Please design the rear cover of a servo motor. It protects the encoder and carries the encoder's receptacle. Zero is the end face it closes on, rearward positive.

- That face is 91 mm across, with a 60 mm pilot 4 mm high and four M4 threads on a 79 mm circle, 90° apart. A flat gasket lies between, 1 mm thick and 0.8 mm when squeezed.
- The encoder is 50 mm across and ends at 26; a plug on its back reaches 34. Eight 1 mm leads need room behind it for a slack loop.
- The M23 receptacle has a 26 mm square flange, M2.5 screws at 19.8 mm square, and an 18 mm tail 5.5 mm deep. It must point sideways, midway between two of the M4 screws.

There are 100 mm of room to the rear. Coolant splash, IP65. We build 2,500 motors a year.

A thin cup with a connector pad is a die casting: A380, walls near 3 mm, 1 to 2° of draft inside. Only the joint face, pilot seat, pad and holes are machined.

The cup is 60 long and tapers from 64 to 60. Inside it is still about 57 across at the encoder's end, 3 mm clear all round, with over 20 mm behind the plug for the leads.

The receptacle's pad slopes by 15°, so it releases from a die that opens along the axis, with no slide. It is 5.5 thick, because the M2.5 holes go 4.7 deep with their points and must stay blind to keep coolant out.

The flange is 90 across and 5 thick. Eleven tapered fins run down the cup and leave the four screw heads free.

CAD program (build123d, mm):

```python
"""Cap. Here z = 0 is its own joint face, which the squeezed gasket holds 0.8 behind the brief's zero."""

from math import cos, radians, sin, tan
from build123d import *

LEAD_IN = 0.5
TAP_DRILL = {2.5: 2.05, 3: 2.5, 4: 3.3, 5: 4.2, 6: 5, 8: 6.8}
CLEARANCE = {2.5: 2.9, 3: 3.4, 4: 4.5, 5: 5.5, 6: 6.6}  # ISO 273 medium
DRILL_POINT = 0.5 / tan(radians(59))
DIAGONALS = (45, 135, 225, 315)
FIN_ROOT_W = 3
FIN_TIP_W = 1.6
CORE_DRAFT = 2
CAP_PILOT_D = 60
CAP_FLANGE_D, CAP_FLANGE_T, CAP_ROOT_D, CAP_END_D, CAP_L, CAP_END_R = 90, 5, 64, 60, 60, 2.5
CAP_CIRCLE = 79
CAP_FIN_STEP, CAP_FIN_R, CAP_FIN_END = 30, 44.3, 55
PAD_FIN_ANGLE = 35  # the fins beside the pad leave room for the steel of the die
CAP_BORE, CAP_WALL, CAP_SEAT_L = 58.6, 3, 4
PAD_W, PAD_END_R, PAD_SLOPE, PAD_FROM_END, PAD_T, PAD_FLOOR_R = 28.5, 27.5, 15, 18.5, 5.5, 37
SIGNAL = dict(d=23, long=18, threaded=9, flange=26, t=2.5, holes=19.8, screw=2.5, tail=18, back=5.5)  # M23 x 1
SIGNAL_HOLE = 19
SIGNAL_TAP = (2.5, 3.4, 4.1)


def polar(r, angle, z=0):
    return (r * cos(radians(angle)), r * sin(radians(angle)), z)


def around(circle, angles, z=0):
    return [polar(circle / 2, a, z) for a in angles]


def square(side):
    return [(i * side / 2, j * side / 2) for i in (1, -1) for j in (1, -1)]


def drafted(length, angle):
    return length * tan(radians(angle))


def figure(points, plane=Plane.XY):
    """A closed outline through (u, v), with a corner radius where a third number stands."""
    with BuildSketch(plane) as sketch:
        with BuildLine():
            Polyline([p[:2] for p in points], close=True)
        make_face()
        for u, v, radius in (p for p in points if len(p) == 3):
            fillet(sketch.vertices().sort_by_distance((u, v, 0))[0], radius)
    return sketch.sketch


def half_section(profile):
    return figure([(d / 2, *rest) for d, *rest in profile], Plane.XZ)


def tapped(thread, depth, drilled):
    """A tapped hole that runs down from the origin and ends in the drill's point."""
    core = TAP_DRILL[thread]
    steps = [(core, -depth), (core, -drilled)] if drilled > depth else []
    with BuildPart() as hole:
        revolve(half_section([(0, 0), (thread, 0), (thread, -depth), *steps, (0, -drilled - DRILL_POINT * core * bool(steps))]), Axis.Z)
    return hole.part


def mouth(d, face, floor, lead=LEAD_IN):
    """A bore from its chamfered mouth to its floor."""
    return [(d + 2 * lead, face), (d, face + lead * (1 if floor > face else -1)), (d, floor)]


def fin(inner, root_r, tip_r, start, end):
    """A drafted cooling fin on +x that falls from root_r to tip_r."""
    with BuildPart() as part:
        for z, r, width in ((start, root_r, FIN_ROOT_W), (end, tip_r, FIN_TIP_W)):
            with BuildSketch(Plane.XY.offset(z)):
                with Locations(((inner + r) / 2, 0)):
                    Rectangle(r - inner, width)
        loft(ruled=True)
    return part.part


CAP_RIM = [(CAP_FLANGE_D, CAP_FLANGE_T), (CAP_FLANGE_D, 0.3), (CAP_FLANGE_D - 0.6, 0)]
CAP_SEAT = [*mouth(CAP_PILOT_D, 0, CAP_SEAT_L), (CAP_BORE - 1, CAP_SEAT_L)]
PAD = Plane((PAD_END_R + PAD_FROM_END * sin(radians(PAD_SLOPE)), 0, CAP_L - PAD_FROM_END * cos(radians(PAD_SLOPE))),
            x_dir=(0, 1, 0), z_dir=(cos(radians(PAD_SLOPE)), 0, sin(radians(PAD_SLOPE))))


def cap_body():
    """The cup with its fins and the sloping pad of the receptacle, from the back of the flange on."""
    with BuildPart() as part:
        with BuildSketch(Plane.XY.offset(CAP_FLANGE_T)):
            with Locations((CAP_FIN_R / 2, 0)):
                Rectangle(CAP_FIN_R - 2, PAD_W)
        extrude(amount=CAP_L - CAP_FLANGE_T, taper=0.8)
        with BuildSketch(Plane.XY.offset(CAP_FLANGE_T)):
            with Locations([(PAD_FLOOR_R + 10, side * (PAD_W - FIN_ROOT_W) / 4) for side in (1, -1)]):
                RectangleRounded(20, (PAD_W - 3 * FIN_ROOT_W) / 2, 1)
        extrude(amount=CAP_L / 2, taper=-1, mode=Mode.SUBTRACT)
        revolve(half_section([(0, CAP_FLANGE_T), (CAP_ROOT_D, CAP_FLANGE_T), (CAP_END_D, CAP_L, CAP_END_R), (0, CAP_L)]), Axis.Z)
        with Locations([Rotation(0, 0, a) for a in (PAD_FIN_ANGLE, *range(2 * CAP_FIN_STEP, 360 - CAP_FIN_STEP, CAP_FIN_STEP), -PAD_FIN_ANGLE)]):
            add(fin(CAP_END_D / 2 - 1, CAP_FIN_R, CAP_END_D / 2 - 0.2, CAP_FLANGE_T, CAP_FIN_END))
        split(bisect_by=PAD, keep=Keep.BOTTOM)
    return part.part


def cap_room(start=0):
    """The cored inside, which follows the pad"""
    with BuildPart() as part:
        top = CAP_L - CAP_WALL
        bore = lambda z: CAP_BORE - 2 * drafted(z, CORE_DRAFT)
        revolve(half_section([(0, start), (bore(start), start), (bore(top), top, 1.5), (0, top)]), Axis.Z)
        with BuildSketch(Plane.XY.offset(start)):
            with Locations(((PAD_FLOOR_R - CAP_WALL) / 2, 0)):
                RectangleRounded(PAD_FLOOR_R - CAP_WALL + 2 * drafted(-start, 1), PAD_W - 4.5 + 2 * drafted(-start, 1), 2)
        extrude(amount=top - start - 2, taper=1)
        split(bisect_by=PAD.offset(-PAD_T), keep=Keep.BOTTOM)
    return part.part


with BuildPart() as part:
    revolve(half_section([(0, CAP_FLANGE_T), *CAP_RIM, (0, 0)]), Axis.Z)
    add(cap_body())
    add(cap_room(), mode=Mode.SUBTRACT)
    revolve(half_section([(0, 0), *CAP_SEAT, (0, CAP_SEAT_L)]), Axis.Z, mode=Mode.SUBTRACT)
    with Locations(around(CAP_CIRCLE, DIAGONALS)):
        Hole(CLEARANCE[4] / 2, CAP_FLANGE_T + 1)
    with Locations(PAD):
        Hole(SIGNAL_HOLE / 2, 9)
        with Locations(square(SIGNAL["holes"])):
            add(tapped(*SIGNAL_TAP), mode=Mode.SUBTRACT)

result = part.part
```
